Two a year: a removable cover under the aft bay of a flooding ABS wing, in seawater, -5 to 45 °C. Datum: forward seam on the centre line; (aft, starboard).

- Seat: 2 mm deep, ±351 wide. It ends at 257 within ±256, and at 279 outboard of that.
- M4 inserts: (6, ±110), (6, ±330), (244, ±232), (244, ±334).
- Rudder coupling at (214, 0): 28 across, floats 2 each way, dips into the cover's level. The rudder's 6 mm tongue leaves it straight aft.
- Two M5 screws at (159, ±51) clamp the tail's ears up through the cover.
- A safety plug, 21 across, lies lengthwise above (164, -310). It pulls 14 aft, then comes down by hand without removing the cover.

The bay must drain. The load is only water at 1 m/s.

With screws up to 334 mm from the centre, expansion decides the material. An aluminium cover on an ABS wing would shift 67 × 10⁻⁶ × 334 × 25 = 0.56 mm at the outer screws, more than the 0.5 mm that a 5 mm hole gives an M4. ABS moves with the wing. It is routed from 2 mm sheet, flush with the belly, and painted. A laser would melt the edges and drive poisonous fumes, hydrogen cyanide among them, out of the ABS.

The outline lies 0.4 mm inside the seat, with two ears reaching aft at the sides. A 34 mm hole clears the floating coupling by 1 mm. From it a slot 14 mm wide runs out through the aft edge, so the rudder's tongue can leave with the cover in place.

The safety plug gets an opening of 110 × 48 mm with 16 mm corners, long enough for fingers and for the plug's pull. The ears' screws pass through 7 mm holes. A 34 mm hole to starboard drains the bay.

CAD program (build123d, mm):

```python
"""Hatch. x runs aft from the vehicle's nose, so the brief's datum, the forward seam, lies at x = 1376; y runs to starboard, and z up from the cover's underside."""

import math
from build123d import *

NOTCH_X = 1637
SKIN_T = 2
SKIN_Y = 351
SKIN_X = (216, 500, 1376, 1633, 1655)  # bow plate, belly skin, hatch, and the hatch's two ears
TIE_X = 1535
TIE_Y = 51
TIE_HOLE = 7
ARMING_AT = (1540, -310, 340)
ARMING_OPENING = (110, 48)
HATCH_SCREWS = ((1382, 110), (1382, 330), (1620, 232), (1620, 334))
RUDDER_X = 1590
COUPLING_ROOM, TONGUE_WAY = 34, 14
SIDES = (1, -1)


def sin(degrees):
    return math.sin(math.radians(degrees))


def tan(degrees):
    return math.tan(math.radians(degrees))


def rounded(corners, z=0, radius=0):
    """A flat face from (x, y) or (x, y, radius) corners."""
    spots, ends, edges = [Vector(c[0], c[1], z) for c in corners], [], []
    for k, (spot, corner) in enumerate(zip(spots, corners)):
        r = corner[2] if len(corner) > 2 else radius
        a, b = (spots[k - 1] - spot).normalized(), (spots[(k + 1) % len(spots)] - spot).normalized()
        half = a.get_angle(b) / 2
        ends.append((spot + a * (r / tan(half)), spot + b * (r / tan(half))))
        if r:
            edges.append(Edge.make_three_point_arc(ends[-1][0], spot + (a + b).normalized() * (r / sin(half) - r), ends[-1][1]))
    edges += [Edge.make_line(p[1], q[0]) for p, q in zip(ends, ends[1:] + ends[:1]) if (p[1] - q[0]).length > 1e-6]
    face = Face(Wire.combine(edges)[0])
    return face if face.normal_at().Z > 0 else -face


def both_sides(half):
    """Corners of the starboard half, followed by their images to port."""
    return [*half, *((c[0], -c[1], *c[2:]) for c in reversed(half) if c[1])]


def grown(face, by):
    return Face(face.outer_wire().offset_2d(by))


TIE_SCREWS = [(TIE_X, s * TIE_Y) for s in SIDES]


def rebate_plan():
    """The seat of bow plate, belly skin and hatch, just inside the rounded lower edge."""
    return rounded(both_sides([(SKIN_X[0], 40, 8), (261, 72, 280), (495, 154, 43), (614, SKIN_Y, 17), (SKIN_X[4], SKIN_Y, 8), (SKIN_X[4], 256, 8), (SKIN_X[3], 256, 8)]))


def skin_plan(x0, x1):
    """The part of the underside between two seams."""
    return (grown(rebate_plan(), -0.4) & rounded(both_sides([(x0 + 0.2, 400), (x1 - 0.2, 400)]))).faces()[0]


with BuildPart() as hatch:
    with BuildSketch():
        add(skin_plan(SKIN_X[2], SKIN_X[4] + 1))
        with Locations(*((x, s * y) for x, y in HATCH_SCREWS for s in SIDES)):
            Circle(2.5, mode=Mode.SUBTRACT)
        with Locations(*TIE_SCREWS):
            Circle(TIE_HOLE / 2, mode=Mode.SUBTRACT)
        with Locations((RUDDER_X, 0), (1480, 310)):
            Circle(COUPLING_ROOM / 2, mode=Mode.SUBTRACT)  # the rudder's coupling, and a drain
        with Locations(ARMING_AT[:2]):
            RectangleRounded(*ARMING_OPENING, 16, mode=Mode.SUBTRACT)  # a hand reaches the arming plug here
        with Locations((RUDDER_X, 0)):
            Rectangle(NOTCH_X - RUDDER_X, TONGUE_WAY, align=(Align.MIN, Align.CENTER), mode=Mode.SUBTRACT)  # the way of the stock's tongue as the tail is drawn aft
    extrude(amount=SKIN_T)

result = hatch.part
```
